A gripper's wedge is pulled and pushed by a screw that slides without turning, through a plastic nut that spins around it. Please design the screw.

Measure from the rear end of the wedge's stem with the jaws closed. The stem is tapped M4, 7.2 mm deep, and a 2 mm lock nut bears on its end. The rotating nut lies from 17.4 to 31.4 mm behind. Its right-handed Acme thread has a 1.27 mm lead, a 29° angle, a 5.6 mm bore and 6.5 mm root diameter. Its grooves are 0.58 mm wide at the root.

The screw moves 3.9 mm forward in use, and 8 mm once during assembly, when it must still be held by most of the nut. It must stay within 42 mm behind the datum.

Peak thrust is 340 N either way, with 0.2 N m of torque passed on to the wedge. Friction in the greased thread must stay near 0.12 for the motor to cope. Indoor use. Annual need: 2,000.

The nut sets the thread: 6.35 mm outside, so it clears the nut's 6.5 mm root, with a 5.4 mm root under the nut's 5.6 mm bore. A groove 0.5 mm wide at the root leaves about 0.09 mm of axial play.

The screw reaches 39 mm behind the stem. In use, moved 3.9 mm forward, it still passes the nut by 3.7 mm. At 8 mm forward it fills all but 0.4 mm of it.

The front 10 mm is M4: 6 mm in the wedge, 2 mm for the lock nut, and a relief 3 mm in diameter and 1.85 mm long at the shoulder, where the thread runs out. That neck is the weakest section: 340 / 7.07 = 48 MPa in tension, with 38 MPa of shear from 0.2 N m.

I choose 303 stainless because it cuts cleanly and needs no plating on the flanks. The screw is turned on a centre, hence the 2 mm centre hole at the rear. The flanks are then polished, since friction decides the thrust.

The model, in CadQuery:

```python
"""Lead screw. z = 0 is its rear end, 39 mm behind the rear end of the wedge's stem; +Z points forward, to the wedge."""

import math
import cadquery as cq

EDGE = 0.2
M4 = 4
SCREW_D = 6.35
LEAD = 1.27
THREAD_ANGLE = 29
SCREW_ROOT_D, SCREW_ROOT_W = 5.4, 0.5
SCREW_L = 35
SCREW_CHAMFER = 0.6
TIP_L = 10
TIP_RELIEF_D, TIP_RELIEF_L = 3, 1.85
CENTRE_HOLE = 2


def tan(degrees):
    return math.tan(math.radians(degrees))


def section(points):
    """Half a section, as (radius, height), to revolve about Z."""
    return cq.Workplane("XZ").polyline(points).close()


def thread_turn(root_d, root_w, open_d):
    """One turn of a right-handed Acme groove; its middle crosses +X at z = 0."""
    open_w = root_w + abs(open_d - root_d) * tan(THREAD_ANGLE / 2)
    path = cq.Wire.makeHelix(LEAD, LEAD, root_d / 2)
    return section([(root_d / 2, -root_w / 2), (open_d / 2, -open_w / 2), (open_d / 2, open_w / 2), (root_d / 2, root_w / 2)]).sweep(
        path, isFrenet=True)


def tip_outline():
    """The lead screw's M4 end, from its tip to the shoulder."""
    end, neck = SCREW_L + TIP_L, SCREW_L + TIP_RELIEF_L
    return [(TIP_RELIEF_D / 2, end), (M4 / 2, end - (M4 - TIP_RELIEF_D) / 2), (M4 / 2, neck), (TIP_RELIEF_D / 2, neck), (TIP_RELIEF_D / 2, SCREW_L)]


r, groove = SCREW_D / 2, thread_turn(SCREW_ROOT_D, SCREW_ROOT_W, SCREW_D + EDGE)
screw = section([(0, SCREW_L + TIP_L), *tip_outline(), (r - SCREW_CHAMFER, SCREW_L), (r, SCREW_L - SCREW_CHAMFER), (r, SCREW_CHAMFER),
                 (r - SCREW_CHAMFER, 0), (CENTRE_HOLE / 2, 0), (0, CENTRE_HOLE / 2 / tan(30))]).revolve(360, (0, 0, 0), (0, 1, 0))
for k in range(-1, math.ceil(SCREW_L / LEAD)):
    screw = screw.cut(groove.translate((0, 0, k * LEAD)))

result = screw
```
